Behind a window in a mains box lie cable glands and 400 V leads. An electrician needs to get at them; nobody else should without a tool.

Design the lid for that window:
- The window is 272 × 36 mm, in a flat sheet front.
- Four M5 threads stand round it, at 296 × 44 mm, on the same centre.
- The box's upper bend starts 33 mm above that centre, and another lid begins 36 mm below it. To the sides there are 162 mm.
- The box is on a hire machine: knocks, gloves, grinding dust.
- 150 a year.

A flat plate does this, and bending would only add a step. It is laser-cut from 2 mm DC01, 316 × 64 mm. It laps the window by 22 mm at the ends and 14 mm along its length, so dust finds no straight way in. Its upper edge is 32 mm from the centre and stays on the flat of the box, 1 mm short of the bend.

The four holes are 5.5 mm, which gives the M5 screws half a millimetre of play, and they lie 10 mm in from the edges. A button head of 9.5 mm then sits fully on metal. The screws need a key, as asked.

The corners are rounded to 5 mm and the edges are broken on the belt deburring machine before powder coating, since hands meet them.

Powder insulates, and a loose 400 V lead must not make the lid live. So a spot of 9 mm round each hole is masked on the outer face, and there the screw heads bond the lid to the earthed box, whose threads stay free of powder too.

The model, in build123d:

```python
"""Grey cover."""

import math
from dataclasses import dataclass
from build123d import *

PITCH = {3: 0.5, 4: 0.7, 5: 0.8, 6: 1.0, 8: 1.25, 10: 1.5, 12: 1.75, 16: 2.0, 20: 2.5, 24: 3.0}
CLEAR = {3: 3.4, 4: 4.5, 5: 5.5, 6: 6.6, 8: 9.0, 10: 11.0, 12: 13.5, 16: 17.5, 20: 22.0, 24: 26.0}
Z = Vector(0, 0, 1)


def sin(degrees):
    return math.sin(math.radians(degrees))


def tan(degrees):
    return math.tan(math.radians(degrees))


def outline(points, plane=Plane.XY):
    """A face through (u, v) corners. A third number rounds its corner, or chamfers it if it is negative."""
    corners, spans = [Vector(p[0], p[1]) for p in points], []
    for k, (point, corner) in enumerate(zip(points, corners)):
        size = point[2] if len(point) > 2 else 0
        back, on = ((corners[(k + s) % len(corners)] - corner).normalized() for s in (-1, 1))
        half = back.get_angle(on) / 2
        run = size / tan(half) if size > 0 else -size
        crown = corner + (back + on).normalized() * (size / sin(half) - size) if size > 0 else None
        spans.append((corner + back * run, crown, corner + on * run))
    edges = []
    for (start, crown, end), following in zip(spans, spans[1:] + spans[:1]):
        if (end - start).length > 1e-6:
            edges.append(Edge.make_line(start, end) if crown is None else Edge.make_three_point_arc(start, crown, end))
        if (following[0] - end).length > 1e-6:
            edges.append(Edge.make_line(end, following[0]))
    face = Face(Wire(edges))
    return plane * (face if face.normal_at().Z > 0 else -face)


def profile(points):
    """The half section of a round piece, from (radius, z) corners."""
    return outline(points, Plane.XZ)


@dataclass(frozen=True)
class Hole:
    """A line of a piece's hole table. The place lies on the face, with z out of the metal."""
    kind: str
    place: Location
    d: float
    depth: float
    through: bool = False
    pitch: float = None  # if not coarse


HOLE_TABLE = []


def hole_shape(hole, proud=0.5):
    """Blind threads are drilled three pitches deeper, and blind holes end in the drill's point; a socket ends in a twist drill's."""
    r, floor = hole.d / 2, -hole.depth
    if hole.kind == "countersink":
        corners = [(r + 4 * proud, 4 * proud), (r - hole.depth, floor), (0, floor)]
    elif hole.through or hole.kind in ("counterbore", "bore"):
        corners = [(r, proud), (r, floor - proud * hole.through), (0, floor - proud * hole.through)]
    elif hole.kind in ("tap", "ream"):
        core, end = (r - PITCH[hole.d] / 2, floor - 3 * PITCH[hole.d]) if hole.kind == "tap" else (r - 0.1, floor - 1)
        corners = [(r, proud), (r, floor), (core, floor), (core, end), (0, end - core * tan(20))]
    else:
        corners = [(r, proud), (r, floor), (0, floor - r * tan(31 if hole.kind == "socket" else 20))]
    return Solid.revolve(profile([(0, corners[0][1]), *corners]), 360, Axis.Z)


def holes(kind, places, d, depth, through=False, pitch=None):
    rows = [Hole(kind, place, d, depth, through, pitch) for place in places]
    HOLE_TABLE.extend(rows)
    tool = hole_shape(rows[0])
    add([row.place * tool for row in rows], mode=Mode.SUBTRACT)


def tap(places, d, depth, through=False, pitch=None):
    holes("tap", places, d, depth, through, pitch)


def pierce(places, d, thickness):
    """Holes that come with the outline: cut in the flat, printed, or in a bought part."""
    perforate(places, Face(Wire.make_circle(d / 2)), thickness)


def perforate(places, opening, thickness):
    tool = Pos(0, 0, -thickness - 0.2) * Solid.extrude(opening, Z * (thickness + 0.4))
    add([place * tool for place in places], mode=Mode.SUBTRACT)


SHEET = 2  # cabinets, panels and cases


def grid(size, z=0):
    return [Pos(x * size[0] / 2, y * size[1] / 2, z) for x in (-1, 1) for y in (-1, 1)]


def moved(frame, places):
    return [frame * place for place in places]


def make_plate(length, width, thick, corner, cut=(), d=0, taps=(), thread=0):
    """A flat rectangle on z = 0, with clearance holes or threads."""
    with BuildPart() as plate:
        with BuildSketch():
            RectangleRounded(length, width, corner)
        extrude(amount=thick)
        if cut:
            pierce(moved(Pos(0, 0, thick), cut), d, thick)
        if taps:
            tap(moved(Pos(0, 0, thick), taps), thread, thick, through=True)
    return plate.part


GREY_COVER = (587, 405, 316, 64)


def mains_cover_holes(cover):
    return grid((cover[2] - 20, cover[3] - 20))


cover = GREY_COVER

result = make_plate(*cover[2:], SHEET, 5, mains_cover_holes(cover), CLEAR[5])
```
